Sixteen of these in each robot, 960 a year, hold the lower flanges of the shell's panels at a set height above a 4 mm steel floor plate. Taking the plate's top as zero, a skirt round its edge rises to 21 mm, and each panel must slide out sideways over that skirt once its M4 screw, which comes up from under the plate, has been taken out. The screw's axis is 13.5 mm inside the skirt's inner face, its clamping force is about 2 kN, and the place is indoors but gets floor dirt.

A plain spacer does this job, so I saw it from S235 tube, which welds to the plate and stays put when the panel is off.

It is 22 mm long, which lifts the panel's flange 1 mm over the 21 mm skirt. The outside is 16 mm, leaving 13.5 - 8 = 5.5 mm to the skirt. The 6 mm bore gives the M4 screw 1 mm all round, so a boss welded slightly off its mark still lets the screw through.

With a 5 mm wall the ring has 173 mm² of section, and 2 kN presses it with only 12 MPa. The wall gives the flange a broad seat; strength would need far less. Square sawn ends are enough, and nothing is machined.

CAD program (FreeCAD, mm):

```python
"""Panel boss. Lifts a panel over the skirt, so that it slides out sideways."""

import FreeCAD as App
import Part
from FreeCAD import Vector

PANEL_BOSS = (16, 5, 22)


def make_sleeve(bore, outside, length):
    sleeve = Part.makeCylinder(outside / 2, length)
    return sleeve.cut(Part.makeCylinder(bore / 2, length))


d, wall, length = PANEL_BOSS

result = make_sleeve(d - 2 * wall, d, length)
Part.show(result)
```
